Under a conveyor belt, cross bars tie the two frame sides together and hold the plastic strips that the belt slides on. Sizes are in mm, from the bar's middle and its axis.

- The sides' inner faces are 344.6 apart. M8 bolts come through both, on the axis, and enter the bar by 11 to 17.
- Three strips, 12 thick, cross at 0 and ±130 and must stay upright and in place sideways. Their L-shaped slots are 14.4 high. Some have a 13.7 throat that must snap over the bar by hand, without tools.
- The strips' running face is 25 above the axis. Steel bars under the strips begin 13 below the axis.
- Some bars pass through 24 holes in guard plates. On others, a guide rail's 21 notch drops over each end and locates the rail lengthwise.
- Worst load: all 60 kg of packs over one bar, a third on each strip.
- Washed at 60 °C and hosed every shift.
- Quantity: 540 a year.

One bar does two jobs here: it sets the frame's width and seats the strips. I turn it from 20 mm stainless 304 bar, faced to 344.6 mm. The full diameter fits the rail's 21 mm notch with 1 mm of play, passes the guard plates with 2 mm all round and clears the steel bars below by 3 mm.

Three grooves, 12.4 mm wide, hold the strips sideways with 0.4 mm of play, so no screws are needed. Their 14 mm necks slide freely in the 14.4 mm slots, while the 13.7 mm throat has to spring open by 0.3 mm to pass, which gives the catch.

The middle neck is the weakest section. With 60 kg on the bar, the moment there is 294 × 172.3 − 196 × 130 = 25,200 N mm. Divided by 269 mm³, that is 94 MPa, well within what 304 takes.

Each end is tapped M8, 20 mm deep, which is more than the longest bolt needs. A round bar also lets water run off.

The model, in build123d:

```python
"""Carry spacer."""

from build123d import *

HALF_W = 175  # centre line to the outer face of a side
SHEET_T = 2.7
SPACER_D, SPACER_LEN, SPACER_CHAMFER = 20, 2 * (HALF_W - SHEET_T), 1
NECK_D = 14  # diameter left in the grooves that seat the strips
TAP_DEPTH, TAP_DRILL_DEPTH = 20, 25
STRIP_W = 12
STRIP_YS = (-130, 0, 130)
SEAT_PLAY = 0.4
GROOVE_W = STRIP_W + SEAT_PLAY
HEX = {4: (7, 2.8, 3.2, 4.5, 3.3), 8: (13, 5.3, 6.8, 9, 6.8), 10: (16, 6.4, 8.4, 11, 8.5)}
M8_DRILL = HEX[8][4]
M8 = 8
HIGH = (Align.CENTER, Align.CENTER, Align.MAX)


def tapped_m8():
    """A blind M8 hole from z = 0 downward."""
    with BuildPart(mode=Mode.PRIVATE) as hole:
        Cylinder(M8 / 2, TAP_DEPTH, align=HIGH)
        Cylinder(M8_DRILL / 2, TAP_DRILL_DEPTH, align=HIGH)
    return hole.part


diameter = SPACER_D
length = SPACER_LEN
grooves = STRIP_YS
tapped = True
groove_w = GROOVE_W

with BuildPart() as bar:
    Cylinder(diameter / 2, length)
    chamfer(bar.edges().filter_by(GeomType.CIRCLE), SPACER_CHAMFER)
    for z in grooves:
        with Locations((0, 0, z)):
            Cylinder(diameter, groove_w, mode=Mode.SUBTRACT)
            Cylinder(NECK_D / 2, groove_w)
    if tapped:
        with Locations(Pos(0, 0, length / 2), Rot(180, 0, 0) * Pos(0, 0, length / 2)):
            add(tapped_m8(), mode=Mode.SUBTRACT)

result = bar.part
```
